A push button resets a motor starter through its closed, hosed-down cover. This part holds and guides the button, and keeps water out. Datum: the cover's outer face, z outward, in mm.

The cover is 3.5 thick with a 30.5 hole. A rubber washer, 30 × 35 × 1.5, lies on its face and is to be squeezed to 1.2. Inside, a nylon lock nut, M30 × 1.5 and 6 thick, bears on the cover at z −3.5. The button is 30 across; its lower rim rests at z 11.5 and must be free to move 7.5, though the relay ends a normal push at 6.

The button turns an 8 mm steel rod into a plunger. An O-ring on it, 1.5 thick in a groove 5.5 in diameter, rests at z −19. A 12 mm clip on the rod stops the return at z −40. The return spring is 16 outside, 14 inside, and fills z −12.5 to 12.5 with 7 N. A lock nut on the rod rests at z −49. Supply 4,000 yearly.

Two leaks must be stopped: round the bezel and along the rod. A 35 mm collar presses the washer onto the cover, drawn down by the nut on the barrel's M30 × 1.5 thread. For the rod, an 8.1 mm bore squeezes the O-ring by 1.5 − (8.1 − 5.5)/2 = 0.2 mm, or 13%.

That bore is moulded undersize and reamed. Left with 0.5° of draft, it would change the gap by 0.05 mm over the 6 mm stroke, a quarter of the squeeze. A cone at its mouth leads the O-ring in. The bore runs to z −40, so the long guide keeps the rod straight, and its end is the face that the clip stops against.

The collar's inner shoulder lies at z 4, which gives the button its 7.5 mm. A 13 mm spigot centres the spring. Glass-filled PBT takes up little water, so thread and bore keep their size, and injection moulding forms the thread.

The model, in CadQuery:

```python
"""Reset bezel."""

import math

import cadquery as cq

DRAFT = 1
BARREL_D = 30
SEAL_T = 1.2
BEZEL_TOP, BEZEL_SHOULDER, BEZEL_FLOOR, BEZEL_END, GUIDE_END = 14, 4, -12.5, -15, -40
GUIDE_D = 8.1


def drafted(d, z0, z1, draft=DRAFT):
    """A round post from z0 to z1, narrowing by the draft from diameter d at z0."""
    height = abs(z1 - z0)
    end_r = d / 2 - height * math.tan(math.radians(draft))
    direction = cq.Vector(0, 0, 1 if z1 > z0 else -1)
    cone = cq.Solid.makeCone(d / 2, end_r, height, cq.Vector(0, 0, z0), direction)
    return cq.Workplane(obj=cone)


bezel = drafted(35, SEAL_T, BEZEL_TOP).faces(">Z").edges().fillet(0.8)
barrel = (
    cq.Workplane("XY", origin=(0, 0, BEZEL_END))
    .circle(BARREL_D / 2)  # M30 x 1.5
    .extrude(SEAL_T - BEZEL_END)
)
guide_bore = (
    cq.Workplane("XY", origin=(0, 0, GUIDE_END))
    .circle(GUIDE_D / 2)
    .extrude(-GUIDE_END)
)

result = (
    bezel.union(barrel)
    .union(drafted(13.5, BEZEL_END, GUIDE_END))
    .cut(drafted(30.9, BEZEL_TOP, BEZEL_SHOULDER))
    .cut(drafted(24, BEZEL_SHOULDER, BEZEL_FLOOR))
    .union(drafted(13, BEZEL_FLOOR, BEZEL_FLOOR + 1.5))  # spring spigot
    .cut(drafted(9.3, BEZEL_FLOOR + 1.5, BEZEL_FLOOR - 1, draft=15))  # leads the O-ring in
    .cut(guide_bore)
)
```
